The wearer's right hand passes through a large thin bearing at the end of an exoskeleton's forearm. This part sits in the bearing, turns with his hand and carries the hand's armour.

Datum: the centre of his wrist, on the bearing's axis.

- Bearing: bore 90, width 8, lower face 33 above the datum toward the elbow. The fixed housing round it starts at the same level.
- The hand must pass: 80 clear at least.
- A rod end's ball sits 42 from the datum on the little finger's side. Its M6 bolt line runs through the datum and rises 10° toward the elbow. With its spacer it needs a flat face 6.5 beyond the ball's centre, and a thread there.
- Twist: 80° each way, then a stop. The housing offers a block over 60° of arc on the side of the hand's back, from 0.5 to 4 above the bearing, reaching in to a radius of 42.
- Load: hand armour of about 0.3 kg.
- Quantity: 5 a year.

A thin ring, an offset ear and a stop in one piece, five times a year and lightly loaded: that is a powder print in PA12.

The sleeve is 89.8 outside, which leaves 0.2 for glue in the bearing's bore, and 84 inside for the hand. Below the bearing a rim 4 high and 95 across takes the inner race's face.

Above the bearing an arc 4 high covers 140°, opposite the housing's block. Block and arc take 60° and 140° of the circle, so 160° is left: 80° each way.

The ear drops from the rim on the little finger's side. It is 14 wide and 6 thick, and its inner face lies 6.5 beyond the ball's centre, square to the bolt. A 7 mm hole takes a short M6 insert, since a thread in nylon would wear. The ear's top stays 1 mm below the housing, so it passes as the ring turns.

CAD program (CadQuery, mm):

```python
"""Right wrist ring, from the centre of the wrist: y runs up the forearm, z out of the hand's back, and the little finger is on the side of -x."""

import math
import cadquery as cq

WRIST_SET = 10  # a hand at rest leans so far toward its little finger
RANGES = {"forearm twist": (-80, 80)}
GLUE_PLAY = 0.2
WRIST_BEARING, WRIST_BEARING_UP, WRIST_BORE, WRIST_RIM, WRIST_LAND, TWIST_STOP = (90, 106, 8), 33, 84, 4, 2.5, 30
WRIST_BALL_OUT = 42
WRIST_SPACER = (6.2, 8, 2)
WRIST_EAR = (14, 6)
BALL_WIDE = 9  # M6 rod end
WRIST_EAR_OUT = BALL_WIDE / 2 + WRIST_SPACER[2]

(bore, _, wide), (ear, thick), free = WRIST_BEARING, WRIST_EAR, 180 - TWIST_STOP - RANGES["forearm twist"][1]
inside, seat, land = WRIST_BORE / 2, (bore - GLUE_PLAY) / 2, bore / 2 + WRIST_LAND

# x up the forearm, y out of the hand's back, z toward the little finger
c, s = math.cos(math.radians(WRIST_SET)), math.sin(math.radians(WRIST_SET))
WRIST_BOLT = cq.Plane(origin=(-WRIST_BALL_OUT * c, WRIST_BALL_OUT * s, 0), xDir=(s, c, 0), normal=(-c, s, 0))


def spot(x, z):
    return WRIST_BOLT.toWorldCoords((x, 0, z)).toTuple()[:2]


# the bearing's lower face is at y = WRIST_BEARING_UP
ring = (
    cq.Workplane("XY", origin=(0, WRIST_BEARING_UP, 0))
    .polyline([(inside + 1, -WRIST_RIM), (land, -WRIST_RIM), (land, 0), (seat, 0), (seat, wide), (inside, wide), (inside, 1 - WRIST_RIM)])
    .close()
    .revolve(360, (0, 0), (0, 1))
)

# A stretch of a band round the forearm, between two radii and two angles.
stop = (
    cq.Workplane("XY", origin=(0, WRIST_BEARING_UP + wide, 0))
    .moveTo(inside, 0)
    .rect(seat - 0.4 - inside, WRIST_RIM, centered=False)
    .revolve(2 * free, (0, 0), (0, 1))
    .rotate((0, 0, 0), (0, 1, 0), 90 - free)
)

near, far = spot(0, WRIST_EAR_OUT), spot(0, WRIST_EAR_OUT + thick)
up = WRIST_BEARING_UP - 1
arm = (
    cq.Workplane("XY", origin=(0, 0, -ear / 2))
    .polyline([near, far, (far[0], up), (-inside - 2, up), (-inside - 2, up - 6), spot(13, WRIST_EAR_OUT)])
    .close()
    .extrude(ear)
)

ear_face = cq.Workplane(WRIST_BOLT).workplane(offset=WRIST_EAR_OUT)
ear_end = ear_face.circle(ear / 2).extrude(thick)
bolt_hole = ear_face.circle(7 / 2).extrude(2 * thick)  # M6 insert

result = ring.union(stop).union(arm).union(ear_end).cut(bolt_hole)
```
